In a heated laboratory cabinet, warm air falls into the chamber through a slot in each hollow side wall. A guard over each slot must let the air through and keep hands away from the heater duct behind it.
- Datum: the side wall's open inner face, x = 0, on the slot's middle line, y = 0; x runs outwards.
- The slot reaches from x 0 to 74 and y −122 to 122, widening to ±123.3 at the open face.
- A flat ledge surrounds it at both ends and on the outer side, up to x 79, where the wall's rounding begins. There is no ledge at x = 0.
- The guard lies on top of the ledge.
- A test finger 12 mm thick must not pass, and at least 40 % of the slot must stay open.
- Damp air; a cut-out in the duct trips at 120 °C.
- Two per cabinet, 800 a year.

Air and fingers set the mesh. Square holes of 7 mm measure 9.9 mm across the corners, so a 12 mm finger stays out. At a 10 mm pitch there are 7 × 24 holes: 168 × 49 = 8,232 mm², or 46 % of the 244 × 74 mm slot.

I punch it on a turret from 1 mm stainless 304. The many cut edges hang in damp air, where plain steel would need a coating in every hole. The webs are 3 mm wide, three times the sheet's thickness, so they stay flat under the punch.

The sheet is 78 × 266 mm. Its borders follow the ledge: 14.5 mm at the ends, where it laps by up to 11 mm, and 5.5 mm along the sides, where the outer edge laps by 4.5 mm. It is glued down, and the adhesive lies under plain metal and blocks no holes. The inner edge has nothing to rest on and spans freely between the ends.

CAD program (CadQuery, mm):

```python
"""Side grille. The origin is the middle of its underside, 39.5 mm outwards from the side wall's open face."""

import cadquery as cq

GRILLE_L, GRILLE_W, GRILLE_T, MESH, MESH_PITCH, MESH_N = 266, 78, 1, 7, 10, (7, 24)

result = (
    cq.Workplane("XY")
    .rect(GRILLE_W, GRILLE_L)
    .extrude(GRILLE_T)
    .rarray(MESH_PITCH, MESH_PITCH, *MESH_N)
    .rect(MESH, MESH)
    .cutThruAll()
)
```
